Lower half of a toy drone's removable battery pack. Heights are from the ground; +y is aft, the way out.

The lid meets it at 17.5 and is welded on by ultrasound; the rib that melts away is not drawn. Inside lies a cell, 29 x 60 x 10 mm, from y -10.1 to 49.9, with its underside at 11.9. In front, a circuit board, 27.6 wide, 11 high and 1 thick, stands upright from 11.9, its face at y -15.4. A charging socket on it looks out sideways at y -13.2, x -15. The aircraft's plug, 8 wide and 4 high, enters the front at height 19.

The bay has rails at 10.95 and side guides 32.6 apart at their foot and 32.4 at the seam, and stops the pack's front at y -21. Its sprung latch is 12 wide, with a square barb at y 41 up to 10.85. It must hold the pack in a crash.

The cell carries up to 6 A in hover and 11 A at full throttle, at 25 milliohm. Needed: 100,000 a year.

The bay leaves little round the cell, so the tray is a thin ABS moulding: 0.9 mm walls, 32 mm wide, with its underside at 11. That leaves 0.2 mm to each guide at the seam, where the tray is widest.

A ridge under the floor catches the latch. It is 11 mm wide and reaches down to 9.7, so it overlaps the barb by 1.15 mm. Its back is square and holds the pack. Its front is a ramp that pushes the latch aside as the pack goes in. Two low ribs near the tail give the fingers a grip.

The cell makes 6² x 0.025 = 0.9 W in hover and 11² x 0.025 = 3.0 W at full throttle, but the floor has no slots to let air to it. The cell's soft pouch would lie right behind them: through a 3 mm slot a nail or a key can pierce it and start a fire, and even through a 1 mm slot, a nail's point gets past the 0.9 mm floor. The closed floor costs little cooling, as the cell lies on it: 0.9 mm of ABS holds the heat back by 0.0009 / 0.17 = 0.005 m²K/W, the air beyond it by some 0.05. The lid has four slots, 3 mm wide and 1.2 mm above the cell, with the same danger; its designer is asked to close them too. Two ribs hold the board upright between them, and a short wall keeps the charging socket apart from the cell. Notches in the seam clear that socket and the aircraft's plug. Two posts with 1.2 mm holes line up the lid.

The part in CadQuery (millimetres):

```python
"""Pack tray."""

import math
import cadquery as cq

PIN_DRAFT = 0.7
SEAM = 0.15
PACK = [(0, -21, 0), (16, -21, 2.5), (16, 51.8, 2.2), (0, 54.6, 50)]
PACK_Z = 11
PACK_SEAM = 17.5
PACK_WALL = 0.9
PACK_EDGE = 2
PACK_PEGS = (12.2, -17.9)
PLUG_NOSE = (8, 4.5, 4)
PLUG_Z, PLUG_FLOAT = 19, 0.3  # the plug stands 1.5 above the pack's middle: upside down, the pack meets it with a blank wall
PROTECTOR = (27.6, 11, 1)
PROTECTOR_Y = -15.4
USB_Y = PROTECTOR_Y + PROTECTOR[2] + 1.2
LATCH_W = 12
LATCH_Y = 41
LATCH_TAB = 49
LATCH_BITE = 1.15


def tan(degrees):
    return math.tan(math.radians(degrees))


def whole(half):
    """A half outline and its mirror image; points on the centre line count only where they are rounded."""
    return [p for p in half if p[0] or p[2]] + [(-x, y, r) for x, y, r in reversed(half) if x]


def outline(corners, inset, z):
    """A level wire, counter-clockwise through convex, rounded corners (x, y, radius), moved in by inset."""
    points, arcs = [cq.Vector(x, y, z) for x, y, _ in corners], []
    for k, (point, corner) in enumerate(zip(points, corners)):
        a = (point - points[k - 1]).normalized()
        b = (points[(k + 1) % len(points)] - point).normalized()
        turn = a.getAngle(b)
        point = point + cq.Vector(-a.y - b.y, a.x + b.x, 0) * (inset / (1 + a.dot(b)))
        r = corner[2] - inset
        reach = r * math.tan(turn / 2)
        arcs.append((point - a * reach, point + (b - a).normalized() * (r / math.cos(turn / 2) - r), point + b * reach))
    edges = []
    for arc, following in zip(arcs, arcs[1:] + arcs[:1]):
        edges.append(cq.Edge.makeThreePointArc(*arc))
        edges.append(cq.Edge.makeLine(arc[2], following[0]))
    return cq.Wire.assembleEdges(edges)


def block(x0, x1, y0, y1, z0, z1, draft):
    """A block from z0 to z1, narrowing by its draft."""
    width, depth, shrink = x1 - x0, y1 - y0, 2 * abs(z1 - z0) * tan(draft)
    return (
        cq.Workplane("XY", origin=((x0 + x1) / 2, (y0 + y1) / 2, z0))
        .rect(width, depth)
        .workplane(offset=z1 - z0)
        .rect(width - shrink, depth - shrink)
        .loft(ruled=True)
    )


def peg(x, y, d, z0, z1, draft=PIN_DRAFT):
    """A boss or a core pin, d across at z0, narrowing toward z1."""
    length = abs(z1 - z0)
    return cq.Solid.makeCone(
        d / 2, d / 2 - length * tan(draft), length, cq.Vector(x, y, z0), cq.Vector(0, 0, math.copysign(1, z1 - z0))
    )


def pack_skin(inset=0.0):
    corners, floor = whole(PACK), PACK_Z + inset
    skin = cq.Solid.makeLoft(
        [outline(corners, inset, PACK_SEAM), outline(corners, inset + (PACK_SEAM - floor) * tan(1), floor)], True
    )
    return cq.Workplane(obj=skin).faces("<Z").edges().fillet(PACK_EDGE - inset)


tray = pack_skin().cut(pack_skin(PACK_WALL))  # the floor stays closed: the cell's soft pouch lies right on it

# Notches in the seam: for the plug in front, and for the charging socket at the side
front, half = PACK[0][1], PLUG_NOSE[0] / 2 + 2 * PLUG_FLOAT
tray = tray.cut(
    block(-half, half, front - 1, front + 1.5, PACK_SEAM, PLUG_Z - (PLUG_NOSE[2] / 2 + 2 * PLUG_FLOAT), 3)
).cut(block(-17.5, -14, USB_Y - 1.6, USB_Y + 1.6, PACK_SEAM, PACK_SEAM - 4, 3))

peg_x, peg_y = PACK_PEGS
for x in (peg_x, -peg_x):
    tray = tray.union(peg(x, peg_y, 3, PACK_SEAM, PACK_Z + 0.6, -PIN_DRAFT))

# A slot for the protection board's edge, and a wall between its socket and the cell
root, front, back = PACK_Z + PACK_WALL / 2, PROTECTOR_Y - 0.05, PROTECTOR_Y + PROTECTOR[2] + 0.05
for y in (front - 1.1, back):
    tray = tray.union(block(-9, 9, y, y + 1.1, root, PACK_Z + PACK_WALL + 0.8, 3))
tray = tray.union(block(-PACK[1][0] + 2, -9, USB_Y + 1.6, USB_Y + 2.8, root, PACK_SEAM - 0.2, PIN_DRAFT))

for x in (peg_x, -peg_x):
    tray = tray.cut(peg(x, peg_y, 1.2, PACK_SEAM, PACK_SEAM - 4))

low, back = PACK_Z - SEAM - LATCH_BITE, LATCH_Y - SEAM
ridge = [(back - 3.8, PACK_Z), (back - 1.2, low), (back, low), (back, PACK_Z + 0.3), (back - 3.8, PACK_Z + 0.3)]
tray = tray.union(cq.Workplane("YZ").polyline(ridge).close().extrude(LATCH_W / 2 - 0.5, both=True))

for y in (LATCH_TAB - 0.4, LATCH_TAB + 1.4):
    tray = tray.union(block(-9, 9, y, y + 1, PACK_Z + 0.3, PACK_Z - 0.5, 15))  # grip

result = tray
```
